This is the moving front of a round floor robot, which must slide 3 mm straight back when it meets furniture. The robot weighs 2.3 kg and drives at 0.28 m/s, so a hit brings about 0.09 J. Take the robot's centre on the floor as datum, y forward and z up. The fixed body behind has a radius of 139.5 mm up to z 74, but ahead of y 50 its wall is cut away from z 25 to 65. Its side walls, of radius 150, end on lines that start at x ±150, y -2.4 and run inward and forward at 36°. Four fixed tabs with their tops at z 25 carry the part: two at x ±60, 16 mm wide, and two at x ±106.5 to ±121.8, y 74 to 86.5. Two sprung levers push forward on a 149 mm inner radius at x ±45, z 25.4 to 29.4. A strip closes the underside at z 25, with screws at radius 146.8, at ±11.3°, ±50° and ±83.3° from the nose. Infrared sensors look out between z 37 and 59, across x ±139. 100,000 a year.

A thin curved shell that takes light knocks every day suits injection-moulded ABS. The cavity leaves forward and the core rearward; a slide from below forms the screw bosses and ribs.

The fascia is 2.8 mm thick at radius 150. Below z 33 a band stands 1 mm further out, so furniture meets it first, at the height of the levers. The top edge turns in to radius 143. After 3 mm of travel it still clears the body by 0.5 mm.

The ends follow the body's slanted walls 8.6 mm ahead of them, measured along the travel, so 5.6 mm is left when the bumper is pushed in. One long opening serves all the sensors. Six bosses, 5.2 mm across with 1.75 mm pilots, take the strip's screws. Ribs with their lower edge at z 25.3 ride 0.3 mm over the fixed tabs and stop the shell from sagging.

The model, in CadQuery:

```python
"""Bumper."""

from math import cos, radians, sin, tan
import cadquery as cq

DRAFT = 1.0
PILOT = 1.75
BOSS = 5.2
HEIGHT = 74
R_BODY = 150
RIM = 25
GAP_Y, GAP_SLANT, GAP = -2.4, 36, 8.6  # slanted gap between the body and the bumper's ends
R_BUMPER = 151
R_FASCIA = 150
R_LIP = 143
BUMPER_WALL = 2.8
BAND_Z = (33, 35)
CROWN = 73.5
WINDOW_Z = (37, 59)
WINDOW_X = 139
STRIP_SCREW_R = 146.8
STRIP_ANGLES = (11.3, 50, 83.3)
BUMPER_BOSS_TOP = 31
TAB_X = 60
GUIDE_AT = (117, 82)
SIDE_TAB = (106.5, 121.8, 74, 86.5)
R_INSIDE = R_BUMPER - 2


def bearing(angle, radius):
    """A place on the rim, angle degrees from the nose toward +x."""
    return radius * sin(radians(angle)), radius * cos(radians(angle))


def outline(*corners):
    """A polygon through (x, y) corners; a third number rounds that corner."""
    points = [c[:2] for c in corners]
    sketch = cq.Sketch().polygon(points + points[:1])
    for x, y, radius in [c for c in corners if len(c) == 3]:
        sketch = sketch.reset().vertices(cq.selectors.NearestToPointSelector((x, y, 0))).fillet(radius)
    return sketch.reset()


def spin(*corners):
    """Revolves a (radius, z) profile about z."""
    return cq.Workplane("XZ").placeSketch(outline(*corners)).revolve(360, (0, 0, 0), (0, 1, 0))


def behind_gap(shift=0):
    """All that lies behind the bumper gaps' slanted line, moved forward by shift."""
    def edge(x):
        return x, GAP_Y + shift + (R_BODY - abs(x)) * tan(radians(GAP_SLANT))

    return [edge(-175), edge(-115), edge(115), edge(175), (175, -175), (-175, -175)]


def strip_screws():
    return [bearing(side * angle, STRIP_SCREW_R) for angle in STRIP_ANGLES for side in (1, -1)]


def window_ends():
    """The window's span in plan; it widens rearward for the core's draw."""
    return [(-WINDOW_X - 3, 0), (WINDOW_X + 3, 0), (WINDOW_X - 5, 160), (-WINDOW_X + 5, 160)]


def rib(x0, x1, y0, y1):
    """An upright rib on the rim, x0 to x1 and y0 to y1 at its foot, thicker toward its top."""
    height = BUMPER_BOSS_TOP - RIM - 0.3
    spread = 2 * height * tan(radians(DRAFT))
    return (
        cq.Workplane("XY", origin=((x0 + x1) / 2, (y0 + y1) / 2, BUMPER_BOSS_TOP))
        .transformed(rotate=(180, 0, 0))
        .rect(x1 - x0 + spread, y1 - y0 + spread)
        .extrude(height, taper=DRAFT)
    )


def make_bumper():
    inner = R_FASCIA - BUMPER_WALL
    body = spin((R_INSIDE, RIM), (R_BUMPER, RIM), (R_BUMPER, BAND_Z[0]), (R_FASCIA, BAND_Z[1]), (R_FASCIA, CROWN - 1.4, 4.5), (R_LIP, CROWN),
                (R_LIP, CROWN - 2), (inner, CROWN - 3.1, 2.4), (inner, BAND_Z[1]), (R_INSIDE, BAND_Z[0] - 0.6))
    body = body.cut(cq.Workplane("XY", origin=(0, 0, RIM - 1)).polyline(behind_gap(GAP)).close().extrude(HEIGHT - RIM + 2))

    opening = spin((inner - 1, WINDOW_Z[0] - 0.3), (R_FASCIA + 1, WINDOW_Z[0] + 0.1), (R_FASCIA + 1, WINDOW_Z[1] - 0.1), (inner - 1, WINDOW_Z[1] + 0.3))
    opening = opening.intersect(cq.Workplane("XY", origin=(0, 0, RIM)).polyline(window_ends()).close().extrude(HEIGHT - RIM))
    body = body.cut(opening)

    # screw bosses, and the ribs that ride on the chassis tabs
    bosses = cq.Workplane("XY", origin=(0, 0, RIM)).pushPoints(strip_screws()).circle(BOSS / 2).extrude(BUMPER_BOSS_TOP - RIM, taper=-DRAFT)
    pilots = cq.Workplane("XY", origin=(0, 0, RIM - 1)).pushPoints(strip_screws()).circle(PILOT / 2).extrude(BUMPER_BOSS_TOP - RIM + 1.1)
    body = body.union(bosses).cut(pilots)

    within = cq.Workplane("XY", origin=(0, 0, RIM)).circle(R_FASCIA).extrude(HEIGHT - RIM)
    for span in (
        (TAB_X - 0.7, TAB_X + 0.7, 128.5, 145),
        (SIDE_TAB[1] - 1.9, SIDE_TAB[1] - 0.5, GUIDE_AT[1] - 3, 100),
    ):
        one = rib(*span).intersect(within)
        body = body.union(one).union(one.mirror("YZ"))
    return body


result = make_bumper()
```
